Air at up to 10 bar, from either side, has to be stopped along a smooth 10 mm spool that slides 9 mm through a fixed seal; necks in the spool, with edges rounded to 0.6 mm, pass under some of the seals at each stroke. The seal is held in a plastic groove 1.8 mm wide and 13.8 mm across at its bottom, whose mouth is narrowed by two 12 mm lips at ±0.45 mm from the mid-plane, and the plastic's bore is 10.4 mm. Four of the six seals must hold the spool at either end without power, yet all six must yield to 40 N of piston force at 2 bar, so each may drag with no more than 6 N; it works greased at -5 to 50 °C, and 300,000 are made a year.

The seal must grip a little, never much, and must stay in its groove when a neck passes under it. It is moulded in NBR, which suits air and grease, as a ring of T section. The section is the same on both sides, because pressure comes from both.

The web is 0.8 mm thick and 9.75 mm inside as moulded, which is 0.125 mm a side under the spool. The groove presses the ring inward too: its section is 2.125 mm deep and has 1.9 mm between spool and groove, so it is squeezed by 0.225 mm in all. Radii of 0.35 mm on its inner edges help it climb back onto a land.

The rim is 1.7 mm wide, from 12.1 to 14 mm across. It stands 0.4 mm behind each plastic lip, so pressure can't pull it out into the neck. In the 13.8 mm groove it is 0.1 mm tight a side, which seals its back. A shallow hollow, about 0.3 mm deep, runs round that back and gives the rubber room to yield, which keeps the drag low. The drag itself needs a test, above all at -5 °C.

The part in build123d (millimetres):

```python
"""Spool seal."""

from build123d import *

LIP_D = 12
SEAL_ID, SEAL_OD, SEAL_RIM, SEAL_T, HOLLOW = 9.75, 14, 1.7, 0.8, 0.35
PLAY = 0.05


def rounded(corners):
    """An outline from corners given as x, y and radius."""
    with BuildSketch() as outline:
        Polygon(*[corner[:2] for corner in corners], align=None)
        for x, y, radius in corners:
            if radius:
                fillet(outline.vertices().sort_by_distance((x, y))[0], radius)
    return outline.sketch


half = [(SEAL_T / 2, SEAL_ID / 2, 0.35), (SEAL_T / 2, LIP_D / 2 + PLAY, 0.05), (SEAL_RIM / 2, LIP_D / 2 + PLAY, 0.15),
        (SEAL_RIM / 2, SEAL_OD / 2, 0.2), (SEAL_T / 2 + 0.1, SEAL_OD / 2, 0.2)]
with BuildPart() as p:
    with BuildSketch():
        add(rounded(half + [(0, SEAL_OD / 2 - HOLLOW, 0.3)] + [(-x, r, radius) for x, r, radius in reversed(half)]))
    revolve(axis=Axis.X)

result = p.part
```
